- Roof of a spraying drone's body. It ties four arms together and carries the batteries and canopy. 120 a year.
- Datum: body centre, x to the side, y aft.
- Arm seats on the 45 degree lines: M3 threads 190 and 246 out, 17 to each side.
- Spacers with M3 threads: (±90, ±40), (±58, ±180).
- Canopy: eight M3 screws, 219 out on those lines, 20 to each side. The wall of its bow stands at y = ±228.
- Battery trays centred at (±140, -16): M3 screws at x ±24, y -68 and +76 from there.
- Battery sockets, 32 x 14, at (±148, 93), screws 21 to each side.
- Avionics deck posts: (±82, -139) and (±82, -91).
- Boards and lead terminals below must be reachable within x ±70, y ±135, and two board screws at (±46, -150).
- Load: 1.4 kN of compression from each arm at full thrust.
- Spray mist; live leads close below.

All the features are holes and edges in one plane, so I rout the plate from 2 mm phenolic laminate. It insulates, which matters above live terminals.

The outline has an ear at each arm, so both pairs of seat screws have material round them. Nose and tail are bowed to y = ±229, to carry the canopy's edge.

A 144 x 280 mm hatch with 30 mm corners opens the bay. It leaves a strip 111 mm wide on each side for the arm loads, of which 72 mm remain beside the battery socket's openings. The two board screws that lie beyond it get 8 mm driver holes.

The seat, spacer, deck and socket screws get 3.4 mm holes. Behind the canopy and tray screws a loose nut would be out of reach once the roof is on, so their 16 holes are 4.22 mm, for pressed-in nuts.

The weak point is buckling. By estimate this plate gives way at about a third of the 1.4 kN, so it needs a stiffer laminate to the same outline before flight.

The model, in build123d:

```python
"""Top plate."""

import math
from build123d import *

Z = Vector(0, 0, 1)
SIDES = (1, -1)
CLEAR = {2.5: 2.9, 3: 3.4, 4: 4.5, 5: 5.5}  # ISO 273, medium
ARM_ANGLES = (-45, 45, 135, 225)
SEAT_FLANGES = (190, 246)
SEAT_SCREW_Y = 17
PLATE_T, BODY_H = 2, 46
PLATE_X, CORNER_R = 183, 251
HATCH, DRIVER_HOLE = (144, 280), 8
SPACERS = [(sx * x, sy * y) for x, y in ((90, 40), (58, 180)) for sx in SIDES for sy in SIDES]
CLINCH_HOLE = 4.22
SKIRT_CORNER = (114, 196)
SKIRT_NOSE = 228
CANOPY_SCREW_R = 219
CANOPY_SCREW_Y = 20
BATTERY_X = 140
BATTERY_Y = -16
TRAY_HOLES = [(s * 24, y) for s in SIDES for y in (-68, 76)]
INLET_AT, INLET_SIZE, INLET_SCREW_X = (148, 93), (32, 14), 21
CARRIER_AT = (0, -122)
CARRIER_HOLES = (46, 28)
DECK_Y = -115
DECK_POSTS = (82, 24)


def four(x, y):
    return [(sx * x, sy * y) for sx in SIDES for sy in SIDES]


def polar(r, angle, across=0):
    c, s = math.cos(math.radians(angle)), math.sin(math.radians(angle))
    return r * c - across * s, r * s + across * c


TRAY_SCREWS = [(s * BATTERY_X + x, BATTERY_Y + y) for s in SIDES for x, y in TRAY_HOLES]
SEAT_SCREWS = [polar(r, angle, s * SEAT_SCREW_Y) for angle in ARM_ANGLES for r in SEAT_FLANGES for s in SIDES]
CANOPY_SCREWS = [polar(CANOPY_SCREW_R, angle, s * CANOPY_SCREW_Y) for angle in ARM_ANGLES for s in SIDES]
DAMPERS = [(CARRIER_AT[0] + x, CARRIER_AT[1] + y) for x, y in four(*CARRIER_HOLES)]
DECK_FEET = [(x, DECK_Y + y) for x, y in four(*DECK_POSTS)]
INLETS = [(s * INLET_AT[0], INLET_AT[1]) for s in SIDES]
INLET_SCREWS = [(x + s * INLET_SCREW_X, y) for x, y in INLETS for s in SIDES]


def plate_outline(nose, corner):
    """A frame plate: straight sides, an ear at each arm, a bow at nose and tail."""
    ear = [polar(r, 45, s * BODY_H / 2) for r, s in ((CORNER_R - 15, -1), (CORNER_R, -1), (CORNER_R, 1), (CORNER_R - 18, 1))]
    with BuildSketch() as sketch:
        with BuildLine():
            Polyline((-PLATE_X, 0), (PLATE_X, 0), (PLATE_X, ear[0][1]), *ear[1:], corner)
            ThreePointArc(corner, (0, nose), (-corner[0], corner[1]))
            Polyline((-PLATE_X, 0), (-PLATE_X, ear[0][1]), *[(-x, y) for x, y in (*ear[1:], corner)])
        make_face()
        mirror(about=Plane.XZ)
        fillet([v for v in sketch.vertices() if abs(v.X) > corner[0] + 1 and abs(v.Y) > 1], 3)
    return sketch.sketch


with BuildPart() as part:
    with BuildSketch():
        add(plate_outline(SKIRT_NOSE + 1, (SKIRT_CORNER[0], SKIRT_CORNER[1] + 1)))
        RectangleRounded(*HATCH, 30, mode=Mode.SUBTRACT)
        with Locations(INLETS):
            RectangleRounded(INLET_SIZE[0] + 0.4, INLET_SIZE[1] + 0.4, 1.5, mode=Mode.SUBTRACT)
        with Locations(SEAT_SCREWS + SPACERS + DECK_FEET + INLET_SCREWS):
            Circle(CLEAR[3] / 2, mode=Mode.SUBTRACT)
        with Locations(CANOPY_SCREWS + TRAY_SCREWS):
            Circle(CLINCH_HOLE / 2, mode=Mode.SUBTRACT)
        with Locations([(x, y) for x, y in DAMPERS if abs(y) > HATCH[1] / 2]):
            Circle(DRIVER_HOLE / 2, mode=Mode.SUBTRACT)  # over the carrier board's front screws
    extrude(amount=PLATE_T, dir=Z)

result = part.part
```
